This wall separates a drinks robot from its service bay. Coordinates in mm: x right, y back, z up from the ground. Its robot-side face is x −448, from y −90 to 606, between shelf (z 788) and ceiling (z 1746). A station bridge meets it at y 300–500, z 1080, with 150 N. Shelf, ceiling and bridge are welded to it.

Fixing points (y, z):
- taps −59 and 39, 1075, with six 8 mm tubes between, 73 overall
- stirrer 112 and 148, 1150; its lead 130, 1280; a 10 mm hose 100, 1270
- ice chute 234 and 262, 1094; a 52 × 48 ice spout 248, 1146
- ozone unit 325 and 475, 1500
- M12 sensor −10, 940
- behind: pump −66 and 6, 1440; valve −54 and −6, 1340
- cable loom 545, 940

Three 16 mm buttons face forward at y −90, x −550, z 1172, 1198 and 1224; a 10 mm hose passes below them at x −510, z 930.

Splashes and syrup; 100 a year.

Nearly everything here is a hole in the right place, so one laser-cut sheet holds all the positions to each other. I use DC01, 2 mm thick, with powder coat.

The buttons need a face that looks forward. I fold the front edge back by 122 mm, to x −570, which gives them that face and stiffens that free edge. It is the only bend.

The bridge's 150 N runs down in the plane of the sheet, which barely feels it. Light units get 3.3 mm pilots for tapping screws; the chute gets clearance holes, as its screws come from behind. The tubes share one slot of 82 × 14 mm rather than six close holes. The ice spout has 2 mm of air all round in a 56 × 52 mm opening, so it can be pulled out. Looms and hoses pass 60 mm and 24 mm holes, sized for rubber bushes.

Coated mild steel beside a tap is the compromise: a scratch will rust. Stainless would cure it, at a higher price.

CAD program (CadQuery, mm):

```python
"""Partition, drawn lying flat: x and y here are y and z in the machine, and z = 0 is the service bay's side of the wall, at the machine's x = -450."""

import cadquery as cq

CLEAR = {3: 3.4, 4: 4.5, 5: 5.5, 6: 6.6, 8: 9.0}
TAPPING_PILOT = 3.3  # for tapping screws of 4.2 in steel sheet
SHEET = 2
TUBE = 40
HEAD_Z = 1726
PANE_LAP = 20
CEILING_Z = HEAD_Z - PANE_LAP + TUBE
LOWER_DOOR_HEIGHT, LOWER_DOOR_SILL = 561, 185
SENSOR_D = 12
ARM_AT = cq.Vector(170, -10, 340)
SHELF_Z = LOWER_DOOR_SILL + LOWER_DOOR_HEIGHT + TUBE + SHEET
PARTITION_X = -448
PARTITION_Y = -90
RETURN_X = -570
INNER_REAR = 606
BUTTON_X, BUTTON_Z, BUTTON_D = -550, (1172, 1198, 1224), 16
TAP_Z = 1075
SPOUTS = 6
SPOUT_PITCH = 13
TAP_SCREWS = 98
STIRRER_Y = 130
STIRRER_Z = 1190
STIRRER_SCREWS, STIRRER_LEAD = [(y, -40) for y in (-18, 18)], (STIRRER_Y, STIRRER_Z + 90)
NOZZLE_PORT = (STIRRER_Y - 30, STIRRER_Z + 80)
TAP_SENSOR = (ARM_AT.y, 940)
CHUTE_Y = 248
CHUTE_Z = 1116
CHUTE_W = 56
ICE_MOUTH = (CHUTE_W - 8, 44, 6)
ICE_MOUTH_Z = CHUTE_Z + 30
ICE_SPOUT_WALL = 2
ICE_SPOUT_PLAY = 2
CHUTE_SCREWS = [(y, -22) for y in (-14, 14)]
OZONE_AT, OZONE_PITCH = (400, 1500), 150  # y, z on the partition
PUMP_PITCH = 72
URN_PUMP = (-30, 1440)
URN_VALVE = (-30, 1340)
VALVE_PITCH = 48
PORT = 60
SMALL_PORT = 24
GROMMET = 8
PARTITION_PORT = (545, 940)
RETURN_PORT = (-510, 930)


def pair(at, pitch):
    """Two points side by side, pitch apart, about at."""
    return [(at[0] + s * pitch / 2, at[1]) for s in (-1, 1)]


def discs(diameter, points):
    return cq.Workplane("XY").pushPoints(points).circle(diameter / 2).extrude(SHEET)


def window(width, height, radius, at):
    return (
        cq.Workplane("XY", origin=(*at, 0))
        .box(width, height, SHEET, centered=(True, True, False))
        .edges("|Z")
        .fillet(radius)
    )


def return_discs(diameter, points):
    """Discs through the return, at the machine's x and z."""
    return (
        cq.Workplane("YZ", origin=(PARTITION_Y, 0, 0))
        .pushPoints([(z, x - (PARTITION_X - SHEET)) for x, z in points])
        .circle(diameter / 2)
        .extrude(SHEET)
    )


TAP_HOLES = pair((ARM_AT.y, TAP_Z), TAP_SCREWS)
STIRRER_PILOTS = [(STIRRER_Y + y, STIRRER_Z + z) for y, z in STIRRER_SCREWS]
CHUTE_HOLES = [(CHUTE_Y + y, CHUTE_Z + z) for y, z in CHUTE_SCREWS]
OZONE_HOLES = pair(OZONE_AT, OZONE_PITCH)
PUMP_HOLES = pair(URN_PUMP, PUMP_PITCH)
VALVE_HOLES = pair(URN_VALVE, VALVE_PITCH)


def ice_mouth(grow=0, at=(0, 0)):
    """The way through the ice maker's spout."""
    width, height, radius = ICE_MOUTH
    return window(width + 2 * grow, height + 2 * grow, radius + grow, at)


def make_partition():
    front = PARTITION_Y + 2 * SHEET
    return_end = SHEET - (PARTITION_X - RETURN_X)

    # the sheet and its return, bent down at the front
    part = (
        cq.Workplane("XZ", origin=(0, SHELF_Z, 0))
        .moveTo(INNER_REAR, 0)
        .lineTo(INNER_REAR, SHEET)
        .lineTo(front, SHEET)
        .tangentArcPoint((PARTITION_Y, -SHEET), relative=False)
        .lineTo(PARTITION_Y, return_end)
        .lineTo(PARTITION_Y + SHEET, return_end)
        .lineTo(PARTITION_Y + SHEET, -SHEET)
        .tangentArcPoint((front, 0), relative=False)
        .close()
        .extrude(-(CEILING_Z - SHELF_Z))
    )

    # holes in the wall
    part = (
        part.cut(discs(TAPPING_PILOT, TAP_HOLES + STIRRER_PILOTS + OZONE_HOLES + PUMP_HOLES + VALVE_HOLES))
        .cut(discs(CLEAR[4], CHUTE_HOLES))
        .cut(discs(PORT, [PARTITION_PORT]))
        .cut(discs(GROMMET, [STIRRER_LEAD]))
        .cut(window(SPOUTS * SPOUT_PITCH + 4, 14, 4, (ARM_AT.y, TAP_Z)))
        .cut(ice_mouth(ICE_SPOUT_WALL + ICE_SPOUT_PLAY, (CHUTE_Y, ICE_MOUTH_Z)))
        .cut(discs(SMALL_PORT, [NOZZLE_PORT]))
        .cut(discs(SENSOR_D + 0.3, [TAP_SENSOR]))
    )

    # buttons and port in the return
    return (
        part.cut(return_discs(BUTTON_D + 0.2, [(BUTTON_X, z) for z in BUTTON_Z]))
        .cut(return_discs(PORT, [RETURN_PORT]))
    )


result = make_partition()
```
